Inside a coating machine, two precursor cylinders stand in an extracted rack with a row of four hand valves above them. Please design the part that carries the valves.

Datum: the valves' seating plane, at the middle of the row on their axes.

- Valves at -75, -25, 25 and 75 mm. Each has a 22 mm body behind the plane and an M12 neck through it, for a 6 mm nut whose front face may stand up to 10 mm ahead.
- Rigid steel lines join the valves behind. Each valve needs 0.7 mm of play to follow them.
- Two upright stainless cheeks, 2 mm thick, stand 200 mm apart. They end 19.5 mm above the axes, and reach from 10 mm in front to 46 mm behind.
- Cylinder nuts come up to 24.5 mm below the axes and are turned from the front.

Knobs take about 0.3 N·m. Vapour and spills can reach the part. We build 60 a year.

The part must hold four valves between two cheeks, let them follow rigid lines, and leave the cylinder nuts open to a spanner. One folded strip does this. I laser-cut it from 2 mm stainless 304, which stands precursor vapour and welds readily to the stainless cheeks. It is passivated after welding.

The strip is 200 mm long, to fit between the cheeks, and its top is flush with theirs. The holes are 13.5 mm for M12 necks, so each valve can shift at least 0.75 mm any way before its nut is tightened.

The face ends 13.5 mm below the axes. A 22 mm body shifted down by 0.75 mm reaches 11.75 mm, so it still seats on metal, and 11 mm stay open above the cylinder nuts. Along the top, a 14 mm lip folds back over the valve bodies and stiffens the strip against a push on a knob.

The model, in build123d:

```python
"""Rack panel. Built about the middle of its valves, which stand on its back."""

from build123d import *

MID_Z = 400
TUBE = 30
TRAY_T = 1.5
SHELF_Z = MID_Z + TUBE / 2 + TRAY_T
VALVE_RAIL_T = 2
PANEL_THREAD = 12
RACK_Y = -61
RACK_L = 200
RACK_H = 243
RACK_VALVE_Z = 640
RACK_PITCH = 50
RACK_PANEL_H = 33
RACK_PANEL_LIP = 14
SHUT_OFF_Y, PURGE_Y = ([RACK_Y + RACK_PITCH * (k - 1.5) for k in places] for places in ((0, 2), (1, 3)))


def folded(points, t, plane):
    """Section of a sheet that lies to the left of the line through the points; inner bend radius t."""
    p = [Vector(q) for q in points]
    normals = [Vector(0, 0, 1).cross(b - a).normalized() for a, b in zip(p, p[1:])]
    other = [q + (m + n) * (t / (1 + m.dot(n))) for q, m, n in zip(p, normals[:1] + normals, normals + normals[-1:])]
    radii = [2 * t if m.cross(n).Z > 0 else t for m, n in zip(normals, normals[1:])]
    with BuildSketch(plane) as sketch:
        with BuildLine():
            FilletPolyline(*p, radius=radii)
            FilletPolyline(*other, radius=[3 * t - r for r in radii])
            Line(p[0], other[0])
            Line(p[-1], other[-1])
        make_face()
    return sketch.sketch


def boss(d, z0, z1, mode=Mode.ADD):
    with Locations((0, 0, (z0 + z1) / 2)):
        Cylinder(d / 2, abs(z1 - z0), mode=mode)


def bore(d, z0, z1):
    boss(d, z0, z1, Mode.SUBTRACT)


def holes(d, places, z0, z1, plane=Plane.XY):
    with Locations(plane), Locations(*places):
        bore(d, z0, z1)


top, t = SHELF_Z + RACK_H - RACK_VALVE_Z, VALVE_RAIL_T
with BuildPart() as panel:
    extrude(folded([(RACK_PANEL_LIP - t, top), (-t, top), (-t, top - RACK_PANEL_H)], t, Plane.XZ), amount=RACK_L / 2, both=True)
    holes(PANEL_THREAD + 1.5, [(y - RACK_Y, 0) for y in SHUT_OFF_Y + PURGE_Y], -t, 0, Plane.YZ)  # play for each valve to follow its tubes

result = panel.part
```
